A heated vacuum chamber needs its rear wall. The chamber is a rectangular tube, and this piece closes it for good.

Datum: centre of the wall, x right and z up, seen from the front (mm).

- Tube: 502 × 521 inside with 30 corner radii, wall 4.76. The piece lands on its rear edge and is joined from inside.
- Two upright stiffeners, 50 wide, are joined to the outer face at x = ±90 over the full height.
- Tube connectors of 21.3 diameter pass at (173, −187) and (−197, 211), flush inside.
- Heater studs are welded outside in six columns at 90 pitch and four rows at 103 pitch.
- Load: full atmosphere, 0.101 MPa, at up to 250 °C; stress at most 135 MPa.
- Inside: water and ethanol vapour, wiped with alcohol.
- Quantity: 300 a year.

The widest strip without support lies between a stiffener's edge at x = 115 and the side wall at 251, so it spans 136 mm. With 4.76 mm plate, held at both edges, the stress is 0.101 × 136² / (2 × 4.76²) = 41 MPa. That is well below the limit, and using the tube's own thickness makes the weld even on both sides.

The piece is a flat laser-cut blank of 304, which stands the vapours and welds to the tube. Its outline follows the tube's outside, 511.5 × 530.5 mm with 34.8 mm corners, so it lands on the whole edge and leaves nothing standing out under the lagging.

Only two holes pierce it. They are 21.4 mm, a close fit for the connectors' welds. The studs go on the outside without holes. Behind the four inner columns, their welds draw sixteen shallow dips, 0.25 mm deep, into the inner face.

The part in build123d (millimetres):

```python
"""Chamber back, drawn flat: x is right and y is the brief's z. The outer face lies on z = 0, the inner face on z = 4.76."""

from build123d import *

T_WALL = 4.76
ROOM_W = 502
ROOM_H = 521
ROOM_R = 30
BACK_STUD_X, BACK_STUD_Z = [[pitch * (i - (count - 1) / 2) for i in range(count)] for pitch, count in ((90, 6), (103, 4))]
DIMPLE_D, DIMPLE_DEPTH = 10, 0.25
SUCTION_AT, VENT_AT, STUB_D = (173, -187), (-197, 211), 21.3
DOWN = (Align.CENTER, Align.CENTER, Align.MAX)
CUT = Mode.SUBTRACT


def drill(places, d, depth=None):
    """Cuts holes along each place's z: through, or down to depth."""
    with Locations(*places):
        Cylinder(d / 2, depth or 200, align=DOWN if depth else Align.CENTER, mode=CUT)


def mouth(grow, mode=Mode.ADD):
    """Adds or cuts the chamber's inside outline, grown all round."""
    return RectangleRounded(ROOM_W + 2 * grow, ROOM_H + 2 * grow, ROOM_R + grow, mode=mode)


with BuildPart() as back:
    with BuildSketch():
        mouth(T_WALL)
    extrude(amount=T_WALL)
    drill([SUCTION_AT, VENT_AT], STUB_D + 0.1)
    with Locations(*[(x, z, T_WALL) for x in BACK_STUD_X[1:-1] for z in BACK_STUD_Z]):  # the studs' welds draw these in
        Cone(DIMPLE_D / 4, DIMPLE_D / 2, DIMPLE_DEPTH, align=DOWN, mode=CUT)

result = back.part
```
